Floor plate of a warehouse robot that carries 500 kg. Datum: robot centre, x across, y rearward, mm.
- Lift bed: its keel hangs through the plate, 308 square, with 36-wide lobes to x ±179 and its front cut back to y −102 between x ±86. M8 at (±170, ±62); 6 mm dowels at (−170, 38), (170, −38).
- Rocker bearing seats at x ±205 and ±273: M8 at y 113 and 187, dowels at y 128 and 172. 4.1 kN per pair.
- Beam seats at y −301 and −369: M8 at x ±37, dowels at x ±22. 5 kN.
- Upright ribs, 4 thick, at x ±187.
- Wheels 180 × 45 at (±311, 0); gearboxes reach in to x ±195, y ±52.
- Casters at (±145.5, ±335) sweep a 71 radius, suspension swing included; their 132 × 76 flanges, corners 14, leave downward.
- Hands reach the underside, 25 above the floor.
- Rubber buffers under rockers and beam: M8 at (±239, 108), (±239, 235) and (±40, −335).
- M5 for wheel guards at (±311.5, ±113), side brackets at (±305, ±171) and (±305, ±213), posts at (±290, ±300), (±64, ±426.8), (±84, ±435) and (±302, ±331), and the charging contacts at (±44, 409) and (±44, 427).
- Speaker at (0, 292): opening 42, M3 on a square of 42.
- Room: 678 × 976, less the foam bumper, 14 deep at the sides and 32 at the ends, and 3 all round for the steel rail behind it, which is welded to the plate's edge.
- 250 a year.

The plate locates the lift and all three pivots, so their holes belong in one piece. I laser-cut it from 8 mm S355, 644 × 906. The M8 threads have only one diameter of depth, which favours the stronger steel.

The keel's opening follows its outline with 1 mm of air. Wheel notches run in to x ±193. Beside the keel's lobes only 13 mm of plate is left on each side, and the ribs stand on just that strip to carry the bending.

Caster wells are 150 across. That leaves 4 mm round the sweep and lets the flange through, which measures 143 across its rounded corners.

Welding the ribs moves the plate, so the dowel holes are reamed afterwards, to 5.98 for a press fit. The outline, openings and hole mouths below are broken by 0.5 for the hands that reach under. Threads, dowel holes and the faces under the lift bed and the bearing seats are masked. Powder coat covers the rest.

The model, in build123d:

```python
"""Base plate."""

import math
from build123d import *

SIDES = (-1, 1)
DOWEL_TIGHT = 5.98
EDGE_BREAK = 0.5  # on cut edges that a hand meets under the robot
FENDER_SCREW_Y = 192
BUMPER_PLAN = (339, 470, 612, 110.5)
BUMPER_DEPTH = 14
PANEL_FLOOR, PANEL_WALL = -434, 3.2  # y of the front button panel's face, and the panel's thickness
POST_XY = [(298, FENDER_SCREW_Y), (290, 300)]  # posts of the upper cover, in each quarter
SKIRT_POSTS = [(84, 435), (302, 331)]
WHEEL_X = 311
WHEEL_W = 45
CASTER_X = 145.5
CASTER_Y = 335
CASTER_WELL = 150
ROCKER_X = 239
PIVOT_Y = 150
PIVOT_Z = 70
PIN_SHOULDER = 24
SEAT_T = 20
SEAT_BOLT = 37
SEAT_DOWEL = 22
ROCKER_SOLES, BEAM_SOLE = [(42, 1, 64, 82), (85, 3, 112, 128)], (40, 1, 60, 68)  # front and rear: a buffer's place and gap, and where the steel toe begins and ends
BASE_T, BUMPER_RAIL_T = 8, 3
RAIL_X = 185
RAIL_T = 4
NOSE_PILLAR = (64, -PANEL_FLOOR - PANEL_WALL - 4)  # the button panels are set back against these, which take a blow on the stop button
GUARD_X = 311.5
GUARD_SCREW = 113
BRACKET_SCREWS = (305, 21)
BED_HALF = (181, 162)
BED_NOTCH = (78, 110)
BED_RIM = 8
BED_GAP = 1
BED_BOLT = (170, 62)
BED_DOWEL = (170, 38)
SPEAKER_AT = (0, 292)
SPEAKER_HOLES = 42
SPEAKER_CUT = 42
CONTACT_SCREWS = ((88, 18), 418)


def polar(radius, angle):
    return radius * math.cos(math.radians(angle)), radius * math.sin(math.radians(angle))


def quarters(points):
    return [(s * x, e * y) for x, y in points for e in SIDES for s in SIDES]


def grid(across, along, at=(0, 0)):
    return [(at[0] + x, at[1] + y) for x, y in quarters([(across / 2, along / 2)])]


def xy(place):
    return place.position.X, place.position.Y


def inset(plan, by):
    return tuple(size - by for size in plan)


def corner_of(plan):
    """Centre of a plan's corner arc, and the angle at which the bowed end runs into it."""
    half_w, half_l, bow, corner = plan
    turn = math.asin((half_w - corner) / (bow - corner))
    return half_w - corner, half_l - bow + (bow - corner) * math.cos(turn), math.degrees(turn)


def plan_face(plan, z=0.0):
    """Straight sides, bowed ends and round corners, at height z."""
    half_w, half_l, bow, corner = plan
    cx, cy, turn = corner_of(plan)
    edges = []
    for s in SIDES:
        side, mid, joint = (Vector(cx, cy) + Vector(polar(corner, a)) for a in (0, 45 - turn / 2, 90 - turn))
        right, left = (lambda p: (s * p.X, s * p.Y, z)), (lambda p: (-s * p.X, s * p.Y, z))
        edges += [Edge.make_three_point_arc(right(side), right(mid), right(joint)),
                  Edge.make_three_point_arc(right(joint), (0, s * half_l, z), left(joint)),
                  Edge.make_three_point_arc(left(joint), left(mid), left(side)),
                  Edge.make_line(left(side), (-s * half_w, -s * cy, z))]
    return Face(Wire(edges))


def rounded_polygon(points):
    """A face through corners (x, y) or (x, y, radius)."""
    edges, ends = [], []
    for before, here, after in zip(points[-1:] + points[:-1], points, points[1:] + points[:1]):
        p = Vector(here[:2])
        if len(here) < 3 or not here[2]:
            ends.append((p, p))
            continue
        a, b = (Vector(before[:2]) - p).normalized(), (Vector(after[:2]) - p).normalized()
        half = math.radians(a.get_angle(b)) / 2
        reach = here[2] / math.tan(half)
        ends.append((p + a * reach, p + b * reach))
        edges.append(Edge.make_three_point_arc(ends[-1][0], p + (a + b).normalized() * here[2] * (1 / math.sin(half) - 1), ends[-1][1]))
    edges += [Edge.make_line(a[1], b[0]) for a, b in zip(ends, ends[1:] + ends[:1]) if (a[1] - b[0]).length > 1e-6]
    face = Face(Wire(edges))
    return face if face.normal_at().Z > 0 else -face


def mirrored(half):
    """A whole outline from its half on +x."""
    return half + [(-p[0], *p[1:]) for p in reversed(half) if p[0]]


def flat(outline, thickness, holes=(), windows=()):
    """A plate on z = 0; holes as (diameter, places)."""
    with BuildPart() as plate:
        with BuildSketch():
            add(outline)
            for d, places in holes:
                with Locations(list(places)):
                    Circle(d / 2, mode=Mode.SUBTRACT)
            for window in windows:
                add(window, mode=Mode.SUBTRACT)
        extrude(amount=thickness, dir=(0, 0, 1))
    return plate.part


def deburred(plate):
    """A plate with the edges of both its faces broken."""
    with BuildPart() as part:
        add(plate)
        levels = part.edges().group_by(Axis.Z)
        chamfer(levels[0] + levels[-1], EDGE_BREAK)
    return part.part


def mouth_of(d):
    """The countersink that breaks a hole's edge."""
    return round(d + 2 * EDGE_BREAK, 1)


BASE_PLAN = inset(BUMPER_PLAN, BUMPER_DEPTH + BUMPER_RAIL_T)
CASTERS_AT = quarters([(CASTER_X, CASTER_Y)])
PIVOTS = [*(Plane((s * ROCKER_X, PIVOT_Y, PIVOT_Z), x_dir=(0, 1, 0), z_dir=(1, 0, 0)).location for s in SIDES), Plane.XZ.offset(CASTER_Y).location * Pos(0, PIVOT_Z)]
SEATS = [p * Rot(0, turn, 0) * Pos(0, 0, PIN_SHOULDER) for p in PIVOTS for turn in (0, 180)]
SEAT_SCREWS, SEAT_DOWELS = ([xy(p * Pos(s * at, 0, SEAT_T / 2)) for p in SEATS for s in SIDES] for at in (SEAT_BOLT, SEAT_DOWEL))
BUFFERS_AT = [xy(p * Pos(s * sole[0], 0, 0)) for p, soles in zip(PIVOTS, (ROCKER_SOLES, ROCKER_SOLES, [BEAM_SOLE] * 2)) for s, sole in zip(SIDES, soles)]
BED_SCREWS, BED_DOWELS = quarters([BED_BOLT]), [(s * BED_DOWEL[0], -s * BED_DOWEL[1]) for s in SIDES]
BASE_DOWELS = SEAT_DOWELS + BED_DOWELS
CONTACT_FEET = grid(*CONTACT_SCREWS[0], (0, CONTACT_SCREWS[1]))
GUARD_SCREWS = quarters([(GUARD_X, GUARD_SCREW)])
BRACKET_FEET = quarters([(BRACKET_SCREWS[0], FENDER_SCREW_Y + s * BRACKET_SCREWS[1]) for s in SIDES])
PILLARS_AT = quarters([POST_XY[1], NOSE_PILLAR])
BASE_TAPS = {8: SEAT_SCREWS + BUFFERS_AT + BED_SCREWS, 5: GUARD_SCREWS + BRACKET_FEET + PILLARS_AT + quarters(SKIRT_POSTS) + CONTACT_FEET,
             3: grid(SPEAKER_HOLES, SPEAKER_HOLES, SPEAKER_AT)}


def keel_outline(grow=0.0):
    """The keel of the lift's bed, which hangs through the plate, with a lobe on each side; grown, the opening for it."""
    half, lobe = BED_HALF[1] - BED_RIM + grow, (BED_HALF[0] - 2 + grow, 18 + grow)
    notch, out, inner = (BED_NOTCH[0] + BED_RIM - grow, BED_NOTCH[1] - BED_RIM + grow), 26 + grow, 10 - grow
    return rounded_polygon(mirrored([(notch[0], -notch[1], 10 + BED_RIM - grow), (notch[0], -half, out), (half, -half, out), (half, -lobe[1], inner), (lobe[0], -lobe[1], 10 + grow),
                                     (*lobe, 10 + grow), (half, lobe[1], inner), (half, half, out)]))


def base_outline():
    with BuildSketch() as outline:
        add(plan_face(BASE_PLAN))
        inner, outer, edge = RAIL_X + RAIL_T + 4, WHEEL_X - WHEEL_W / 2 - 5, BASE_PLAN[0] + 10
        notch = [(edge, 84), (outer, 84, 6), (outer, 60, 6), (inner, 60, 10)]  # for the wheel and its reducer
        for s in SIDES:
            add(rounded_polygon([(s * x, e * y, *r) for e in SIDES for x, y, *r in notch[::e]]), mode=Mode.SUBTRACT)
        add(keel_outline(BED_GAP), mode=Mode.SUBTRACT)
    return outline.sketch


def base_blank():
    return flat(base_outline(), BASE_T, [(CASTER_WELL, CASTERS_AT), (SPEAKER_CUT, [SPEAKER_AT])])


with BuildPart() as plate:
    add(deburred(base_blank()))
    for d, places in [(DOWEL_TIGHT, BASE_DOWELS), *BASE_TAPS.items()]:
        with Locations([Location((x, y, 0), (180, 0, 0)) for x, y in places]):
            CounterSinkHole(d / 2, mouth_of(d) / 2, counter_sink_angle=90)

result = plate.part
```
